Left wall of a tracked robot's watertight hull. It carries half the machine, 340 N, and a 45 N m track drive. Ten a year, under water jets.

Positions in mm from front end / bottom edge; 0° points rearward, 90° up.
- Wall 520 long, 142 high.
- Drive tube: 68 spigot at 478.2 / 41.5; on an 80 circle M6 at 60, 150, 240, 330°, 6 mm dowels at 90, 210°.
- Two frame spacers: 16 spigots at 158 and 316 / 17, M8 from inside under 14 mm sealing washers.
- Front bracket: M8 at 8 / 18, 80, 107.
- Four latches: M3 pairs at 115, 197, 287, 423 / 74 and 88; 200 N each.
- Sockets: M16 at 455, 481 / 102.
- End plates: M6 at heights 9, 50, 92, 128 in front; 9, 92, 128 behind.
- Floor: six M5 from 43, pitch 78.
- Lid above seals on 3.5 mm sponge cord.

The wall takes threads in its edges and its outer face, so I mill it from 15 mm aluminium 6061-T6 plate. An M6 thread in the edge then has 4.5 mm of metal on each side.

Most of that thickness is needed only locally. Five pockets, 11 mm deep from inside, leave a 4 mm skin. The latch screws need drillings about 10 mm deep, so each pair stands in front of a full-thickness rib or the solid rear part, and no latch screw opens the hull. Two pockets start at 30 mm height instead of 20, which leaves a flat, full-thickness seat for the sealing washers at the spacers.

The rear stays solid around the 68 mm bore, where the drive's torque enters through screws and dowels. Pocket corners are 6.5 mm, for a 12 mm cutter. The top edge has a groove 4 wide and 2.3 deep, so the cord is squeezed until the cover meets metal.

The model, in FreeCAD:

```python
"""Hull side left: x to the rear, with 0 at 283 mm from the front end; y up from the bottom edge; the inner face on z = 0.
Constants that end in _Z are heights above the ground, where the bottom edge is at 85."""

import math
import FreeCAD as App
import Part
from FreeCAD import Vector

LEAD = 0.5  # lead-in chamfer
POCKET_R = 6.5  # inside corners left by a 12 mm cutter
PITCH = {3: 0.5, 4: 0.7, 5: 0.8, 6: 1, 8: 1.25, 10: 1.5, 12: 1.75}
CORE = {3: 2.5, 4: 3.3, 5: 4.2, 6: 5, 8: 6.8, 10: 8.5, 12: 10.2}
CLEAR = {3: 3.4, 4: 4.5, 5: 5.5, 6: 6.6, 8: 9}
DOWEL_L = 16
DOWEL_FREE = 6.02
SEALED_CLEAR = {4: 4.3, 8: 8.4}  # ISO 273 fine holes, which a bonded seal's lip still covers with the screw off centre
CORD_GROOVE = (4, 2.3)
AXLE_Z, WHEEL_PITCH = 92, 170
WHEEL_Y = [WHEEL_PITCH * (k - 1.5) for k in range(4)]
DRIVE_Y = WHEEL_Y[-1]
SPACER_Y = (-125, 33)
SPACER_Z = 102
SPACER_SPIGOT_D = 16
SPIGOT_L = 4
BRACKET_Y = -275
UPRIGHT_SCREW_Z = (165, 192)
UPRIGHT_BOSS_Z = 103
MODULE = 1.5
GEAR_TEETH = 60
PINION_TEETH = 32
DRIVE_CENTRES, DRIVE_ANGLE = MODULE * (GEAR_TEETH + PINION_TEETH) / 2, 150
MOTOR_Y = DRIVE_Y + DRIVE_CENTRES * math.cos(math.radians(DRIVE_ANGLE))
MOTOR_Z = AXLE_Z + DRIVE_CENTRES * math.sin(math.radians(DRIVE_ANGLE))
TUBE_SPIGOT_D = 68
TUBE_PCD = 80
TUBE_HULL_ANGLES = (0, 90, 180, 270)
HULL_DOWEL_ANGLES = (60, -60)  # these clock the tube in the hull, and so set the track's frame level
HULL_Z = 85
HULL_H = 142
HULL_FRONT = -298
HULL_REAR = 252
HULL_T = 15
HULL_L = HULL_REAR - HULL_FRONT
FRONT_SCREW_H, REAR_SCREW_H = (9, 50, 92, 128), (9, 92, 128)
FLOOR_SCREW_Y = [-240 + 78 * k for k in range(6)]
SIDE_POCKETS = [(-258, -175, 20), (-161, -93, 30), (-79, -3, 20), (11, 68, 30), (76, 133, 20)]  # start, end, foot
SIDE_POCKET_TOP, SIDE_POCKET_DEPTH = 132, 11
LATCH_Y = (-168, -86, 4, 140)
LATCH_Z = 181
LATCH_HOLES = (-8, -22)
PLUG_Y = (172, 198)
PLUG_Z = 187
DOWN = Vector(0, 0, -1)


def polar(radius, angles, centre=(0, 0)):
    return [(centre[0] + radius * math.cos(math.radians(a)), centre[1] + radius * math.sin(math.radians(a))) for a in angles]


def at_height(points, z):
    return [Vector(x, y, z) for x, y in points]


def drilled(places, d, depth, way=DOWN):
    """A plain hole down from each place."""
    return [Part.makeCylinder(d / 2, depth, p, way) for p in places]


def drill_point(places, d, depth, way=DOWN):
    points = [Part.makeCone(d / 2, 0, 0.3 * d, p + way * depth, way) for p in places]
    return drilled(places, d, depth, way) + points


def tapped(places, d, depth, way=DOWN):
    """A blind thread, drilled three pitches deeper."""
    return drilled(places, d, depth, way) + drill_point(places, CORE[d], depth + 3 * PITCH[d], way)


def reamed(places, d, depth):
    return drilled(places, d, depth) + drill_point(places, round(d - 0.2, 1), depth + 1)


def seat(places, d, depth):
    """A fitting bore with its lead-in."""
    return drilled(places, d, depth) + [Part.makeCone(d / 2 + LEAD, d / 2, LEAD, p, DOWN) for p in places]


plugs = True

ends = (HULL_FRONT + HULL_T, HULL_REAR - HULL_T)
motor = (MOTOR_Y, MOTOR_Z - HULL_Z)
side = Part.makeBox(ends[1] - ends[0], HULL_H, HULL_T, Vector(ends[0], 0, 0))

cuts = []
for start, end, foot_h in SIDE_POCKETS:
    pocket = Part.makeBox(end - start, SIDE_POCKET_TOP - foot_h, SIDE_POCKET_DEPTH, Vector(start, foot_h, 0))
    corners = [e for e in pocket.Edges if e.BoundBox.ZLength > SIDE_POCKET_DEPTH / 2]
    cuts.append(pocket.makeFillet(POCKET_R, corners))

groove_w, groove_depth = CORD_GROOVE
cuts.append(Part.makeBox(HULL_L, groove_depth, groove_w, Vector(HULL_FRONT, HULL_H - groove_depth, (HULL_T - groove_w) / 2)))

cuts += seat(at_height([motor], HULL_T), TUBE_SPIGOT_D, HULL_T)
tube_screws = polar(TUBE_PCD / 2, [DRIVE_ANGLE + a for a in TUBE_HULL_ANGLES], motor)
cuts += drilled(at_height(tube_screws, HULL_T), CLEAR[6], HULL_T)
tube_dowels = polar(TUBE_PCD / 2, [DRIVE_ANGLE + a for a in HULL_DOWEL_ANGLES], motor)
cuts += reamed(at_height(tube_dowels, HULL_T), DOWEL_FREE, DOWEL_L / 2 + 1)

spacers = [Vector(y, SPACER_Z - HULL_Z, HULL_T) for y in SPACER_Y]
cuts += drilled(spacers, SEALED_CLEAR[8], HULL_T)
cuts += seat(spacers, SPACER_SPIGOT_D, SPIGOT_L + 1)

cuts += drilled([Vector(BRACKET_Y, z - HULL_Z, HULL_T) for z in (UPRIGHT_BOSS_Z, *UPRIGHT_SCREW_Z)], 8, HULL_T)
cuts += tapped([Vector(y, LATCH_Z + up - HULL_Z, HULL_T) for y in LATCH_Y for up in LATCH_HOLES], 3, 8)
if plugs:
    cuts += drilled([Vector(y, PLUG_Z - HULL_Z, HULL_T) for y in PLUG_Y], 16, HULL_T)  # M16 x 1.5 for the M12 panel sockets

for x, way, heights in zip(ends, (1, -1), (FRONT_SCREW_H, REAR_SCREW_H)):
    cuts += tapped([Vector(x, h, HULL_T / 2) for h in heights], 6, 14, Vector(way, 0, 0))
cuts += tapped([Vector(y, 0, HULL_T / 2) for y in FLOOR_SCREW_Y], 5, 13, Vector(0, 1, 0))

result = side.cut(cuts).removeSplitter()
Part.show(result)
```
